The lift cylinder of a pallet truck pushes down on a 25 mm pin held by two of these lugs, one on each side of its 58 mm wide eye, with up to 28.6 kN in all when the relief valve opens. Measured from the rear face of a 10 mm thick upright bulkhead and the underside of the 20 mm floor plate that ends flush with it, the pin lies 43 mm behind and 150 above; an oil port of 24 mm diameter sticks out sideways from the cylinder, 60 mm above the pin and equally far behind the bulkhead, and the cylinder's upper eye, on the moving fork frame, comes down to 490 above the underside. The frame's ribs run on down behind the lugs, and at the height of the lugs' eyes they come as near as 90 behind the bulkhead. The truck works indoors, and 400 lugs are needed a year.

Each lug takes 14.3 kN at 43 mm from a bulkhead only 10 mm thick. A short lug would press that 615 N m into a small patch and bend the plate. So the lug runs on as a rib, 480 mm tall, from the floor plate's underside up the bulkhead. Along that length the moment loads the weld line with only 615,000 / (480²/6) = 16 N/mm, and the downward push adds 30.

It is 12 mm S355, laser cut. The bore sees 14,300 / (25 x 12) = 48 MPa and has 12.5 mm of steel behind it. It is reamed after welding, in line with its partner's.

Above the eye the outline steps back to 28 mm from the bulkhead, so the oil port passes with 3 mm to spare. From there it tapers to 8 mm at the top, where the rib should end softly. It stops 10 mm below the lowest position of the cylinder's upper eye. The lug's own eye ends 68 mm behind the bulkhead, 22 clear of the fork frame's ribs.

The part in CadQuery (millimetres):

```python
"""Ram foot lug. Stands against the floor plate's edge and runs up the bulkhead; the ram's port passes above its eye.
Drawn where it stands in the truck: the bulkhead's rear face is y = -28, with y to the rear, and the floor plate's underside is z = 170; x = 0 is the middle of the lug's thickness."""

import math
import cadquery as cq

LEAD_IN = 0.5  # chamfer on the bore's mouths
FLOOR_TOP, FLOOR_T = 190, 20
FLOOR_Z = FLOOR_TOP - FLOOR_T
BULKHEAD_REAR = -28
LUG_T = 12
RAM_PIN = 25
RAM_FOOT = (15, 320)
FOOT_LUG_TOP = 650


def outline(workplane, corners):
    """A polygon on the workplane, from a sharp first corner. A corner (x, y, r) is rounded."""
    points = [cq.Vector(*c[:2]) for c in corners]
    path = workplane.moveTo(*corners[0][:2])
    for k, corner in enumerate(corners[1:], 1):
        here = points[k]
        if len(corner) == 2:
            path = path.lineTo(here.x, here.y)
            continue
        radius = corner[2]
        back = (points[k - 1] - here).normalized()
        ahead = (points[(k + 1) % len(points)] - here).normalized()
        half = back.getAngle(ahead) / 2
        run = radius / math.tan(half)
        start, end = here + back * run, here + ahead * run
        middle = here + (back + ahead).normalized() * (radius / math.sin(half) - radius)
        path = path.lineTo(start.x, start.y).threePointArc((middle.x, middle.y), (end.x, end.y))
    return path.close()


def lead_ins(part, diameter):
    """The mouths of the bores of this size."""
    return part.edges("%CIRCLE").filter(lambda e: abs(2 * e.radius() - diameter) < 1e-3)


y, z = RAM_FOOT
lug = (
    outline(
        cq.Workplane("YZ"),
        [(BULKHEAD_REAR, FLOOR_Z), (BULKHEAD_REAR + 16, FLOOR_Z), (y + RAM_PIN, z - 22, 40), (y + RAM_PIN, z + RAM_PIN, 22), (y - 15, z + 36, 12), (y - 15, z + 110, 100),
         (BULKHEAD_REAR + 8, FOOT_LUG_TOP), (BULKHEAD_REAR, FOOT_LUG_TOP)],
    )
    .moveTo(*RAM_FOOT)
    .circle(RAM_PIN / 2)
    .extrude(LUG_T / 2, both=True)
)
lug = lead_ins(lug, RAM_PIN).chamfer(LEAD_IN)

result = lug
```
